Two cheeks hang a camera tray from the tilt axis of a gimbal. Datum: the tray's top face, directly under the axis.
- The tray is 64 mm deep, fore and aft. Each cheek is fixed to it by M3 screws 27.5 mm before and behind the axis, 8.5 mm inward of the cheek's outer face.
- The tilt axis lies 38 mm up. The tray's height must be adjustable by at least 6 mm each way, to suit other cameras.
- One cheek meets a drive pulley with two 5 mm dogs, 10 mm above and below the axis and 1.5 mm high, with M3 screws through them and on the axis. The other meets a 5 mm spigot on the axis, with one M3 screw.
- The drive turns with up to 3.7 N m. Tray and camera weigh 1.25 kg.
- One part for both sides; 600 a year.

An upright with a foot is a sheet part: 2 mm aluminium 5052-H32, laser-cut and bent once. That alloy takes the 2 mm inside radius without cracking. The foot is 12 mm wide, with two 3.3 mm holes for the tray's screws.

One vertical slot, 5.2 mm wide, does three jobs. It takes the spigot on one side and both dogs on the other, and it sets the height. Its end centres lie 21 and 58 mm up, so with dogs 10 mm either side the axis can sit from 31 to 48 mm above the tray.

The dogs press on the slot's flanks with 3.7 / 0.020 = 185 N each at the drive's full torque. The upright narrows from 64 mm at the foot to an 8 mm radius round the slot's top. Two 9 mm holes take out metal beside the slot.

The part in build123d (millimetres):

```python
"""Cheek. Its outer face is x = 0, and its foot points to +x."""

import math
from build123d import *

M3_CLEAR = 3.3
SHEET = 2  # thickness of the aluminium
TRAY_DEPTH = 64
CHEEK_H, CHEEK_NOSE, CHEEK_FOOT, CHEEK_BEND, CHEEK_SLOT, CHEEK_SLOT_W = 66, 8, 12, 2, (21, 58), 5.2
FOOT_SCREW_X, FOOT_SCREW_Y = 8.5, 27.5
UP = (Align.CENTER, Align.CENTER, Align.MIN)


def cheek_outline():
    """The upright, from the underside of the foot."""
    shoulder = SHEET + CHEEK_BEND + 4
    with BuildSketch(mode=Mode.PRIVATE) as sketch:
        with BuildLine():
            nose = [(s * CHEEK_NOSE * math.cos(math.radians(24)), CHEEK_H - CHEEK_NOSE + CHEEK_NOSE * math.sin(math.radians(24))) for s in (1, -1)]
            Polyline(nose[1], (-TRAY_DEPTH / 2, shoulder), (-TRAY_DEPTH / 2, SHEET + CHEEK_BEND), (TRAY_DEPTH / 2, SHEET + CHEEK_BEND), (TRAY_DEPTH / 2, shoulder), nose[0])
            ThreePointArc(nose[0], (0, CHEEK_H), nose[1])
        make_face()
        with Locations((0, sum(CHEEK_SLOT) / 2)):  # sets the camera's height
            SlotCenterToCenter(CHEEK_SLOT[1] - CHEEK_SLOT[0], CHEEK_SLOT_W, rotation=90, mode=Mode.SUBTRACT)
        with GridLocations(28, 0, 2, 1), Locations((0, 19)):
            Circle(4.5, mode=Mode.SUBTRACT)
    return sketch.sketch


outer = SHEET + CHEEK_BEND
with BuildPart() as cheek:
    extrude(Plane.YZ * cheek_outline(), amount=SHEET, dir=(1, 0, 0))
    with BuildSketch(Plane.XZ):
        with Locations((outer, outer)):
            Circle(outer)
            Circle(CHEEK_BEND, mode=Mode.SUBTRACT)
        Rectangle(outer, outer, align=(Align.MIN, Align.MIN), mode=Mode.INTERSECT)
        with Locations((outer, 0)):
            Rectangle(CHEEK_FOOT - outer, SHEET, align=(Align.MIN, Align.MIN))
    extrude(amount=TRAY_DEPTH / 2, both=True)
    with Locations((FOOT_SCREW_X, FOOT_SCREW_Y), (FOOT_SCREW_X, -FOOT_SCREW_Y)):
        Cylinder(M3_CLEAR / 2, SHEET, align=UP, mode=Mode.SUBTRACT)

result = cheek.part
```
